Each tooth of a small servo motor's stator is wound with 36 turns of 0.95 mm enamelled wire. This part sits on both ends of the tooth and keeps the wire off the steel while it is wound and for the motor's life.

Datum: the stack's end face; radii from the shaft axis.

- Tooth: 6 mm wide, from 21.4 to 35 mm radius, with a 1.7 mm hole on its centre line at 34.6 mm.
- Slot films along the tooth's flanks stand 2.5 mm past the stack.
- The coil builds up 4.2 mm thick over the end.
- Neighbouring teeth are 30° apart; their coils keep 1.2 mm between them.
- The rotor turns inside at 19.2 mm radius.
- A flat circuit board rests on these parts, 9 mm from the stack.
- Class F winding, flame-retardant; 480,000 a year.

The wire pulls hard round the tooth's end, and the slot films need something to stand against. A 3 mm cap does both: it is as wide as the tooth and higher than the films' 2.5 mm overhang. Its upper edges are rounded to 1.2 mm, so the wire bends without being nicked.

Two cheeks, 1 mm thick, hold the coil's layers between 21.4 and 35 mm radius. Both rise to 9 mm, and the outer one carries the board's rim. That leaves 6 mm above the cap for a 4.2 mm coil. The inner cheek starts at 20.4 mm, 1.2 mm clear of the rotor. Both stop about 0.5 mm short of the slot's middle, clear of the next tooth's cheeks.

A tapered peg, 1.6 mm at its root and 2 mm long, places the part. Being round and loose in its hole, it can't keep the part from turning or lifting off, so the part is glued to the stack, with its cap in line with the tooth, before the coil traps it.

PBT with 30% glass in a flame-retardant grade is stiff enough for such thin cheeks, and moulding suits half a million a year. One shape fits both ends of the tooth.

CAD program (CadQuery, mm):

```python
"""Insulator S."""

import math
import cadquery as cq

CORE_DRAFT = 3
SLOTS = 12
END_CAP, CAP_PEG = 3, (1.6, 2)  # the insulator over the tooth's end; its peg's diameter and length
PHASE_GAP = 1.2


class S:
    """One frame size."""

    tooth, shoe_y, yoke_y, cheek, bobbin = 6, 21.4, 35, 1, 9


def lean(depth, angle):
    return depth * math.tan(math.radians(angle))


def core_pin(d, depth, angle):
    """A solid pin down from z = 0, narrowing toward its tip."""
    return cq.Workplane(obj=cq.Solid.makeCone(d / 2 - lean(depth, angle), d / 2, depth, cq.Vector(0, 0, -depth)))


def peg_point(m):
    return 0, m.yoke_y - CAP_PEG[0] / 4


def slot_side(y, gap):
    """How far to the side, at the height y of its tooth, a line lies that keeps gap from the slot's middle."""
    return lean(y, 180 / SLOTS) - gap / math.cos(math.pi / SLOTS)


def make_insulator(m):
    """A cap with two cheeks on the stack's end at z = 0; the ends of both slot liners stand against it."""
    inner, outer = m.shoe_y - m.cheek / 2, m.yoke_y + m.cheek / 2
    foot = m.tooth / 2
    top = foot - lean(END_CAP, 1)
    insulator = (
        cq.Workplane("XZ", origin=(0, inner, 0))
        .polyline([(-foot, 0), (foot, 0), (top, END_CAP), (-top, END_CAP)])
        .close()
        .extrude(inner - outer)
        .edges("|Y and >Z")
        .fillet(1.2)
    )
    for y in (inner, outer):
        cheek = (
            cq.Workplane("XY", origin=(0, y, 0))
            .rect(2 * slot_side(y, PHASE_GAP / 2), m.cheek)
            .extrude(m.bobbin, taper=0.5)
        )
        insulator = insulator.union(cheek)
    return insulator.union(core_pin(*CAP_PEG, CORE_DRAFT).translate((*peg_point(m), 0)))


result = make_insulator(S)
```
